The wings of a drone are bolted on from inside the rotor ducts. A bolt pushed through the duct's wall must reach its seat across a closed cavity, and must never drop into the body. This part leads it there.

Measured from the inner face of the plywood rib that the bolt passes through:
- the duct wall's inside lies 40 mm away, with a 10 mm hole on the bolt's axis;
- the bolt is M5 × 16 with a head 8.5 mm across;
- its washer, 10 mm across and 1 mm thick, is already bonded to the rib;
- at two of the four places the guide is lowered in sideways, past that washer, after the frames are in;
- no load but the bolt and its key; vibration in flight.

Needed: 40 a year.

A tube with a flange is all it takes, and at 40 a year it is printed in PA12, which needs no tool and stands vibration.

The bore is 10.4 mm: it slips over the 10 mm washer and so centres itself on the bolt's axis, and the 8.5 mm head runs through freely. The wall is 1 mm, since nothing loads it.

Length is the choice that matters. At 37 mm, the tube stops 3 mm short of the duct's wall. That gap lets it be lowered past the 1 mm washer and then pushed on to the rib. It is also far smaller than the bolt's head, so a bolt can't escape through it.

A flange 20 mm across and 1.5 mm thick gives the glue a ring of wood around the washer and holds the tube square.

CAD program (build123d, mm):

```python
"""Bolt guide. Leads a wing bolt from the duct to its seat, so that it can't drop into the body."""

from build123d import *

ACCESS_D, GUIDE_LENGTH = 10, 37  # the hole in each duct's outboard wall, and the tube from there to a wing bolt
UP = (Align.CENTER, Align.CENTER, Align.MIN)


def bore(at, way, d, depth):
    """Drills the part in work."""
    add(Solid.make_cylinder(d / 2, depth, Plane(at, z_dir=way)), mode=Mode.SUBTRACT)


with BuildPart() as part:
    Cylinder(10, 1.5, align=UP)
    Cylinder(ACCESS_D / 2 + 1.2, GUIDE_LENGTH, align=UP)
    bore((0, 0, 0), (0, 0, 1), ACCESS_D + 0.4, GUIDE_LENGTH)

result = part.part
```
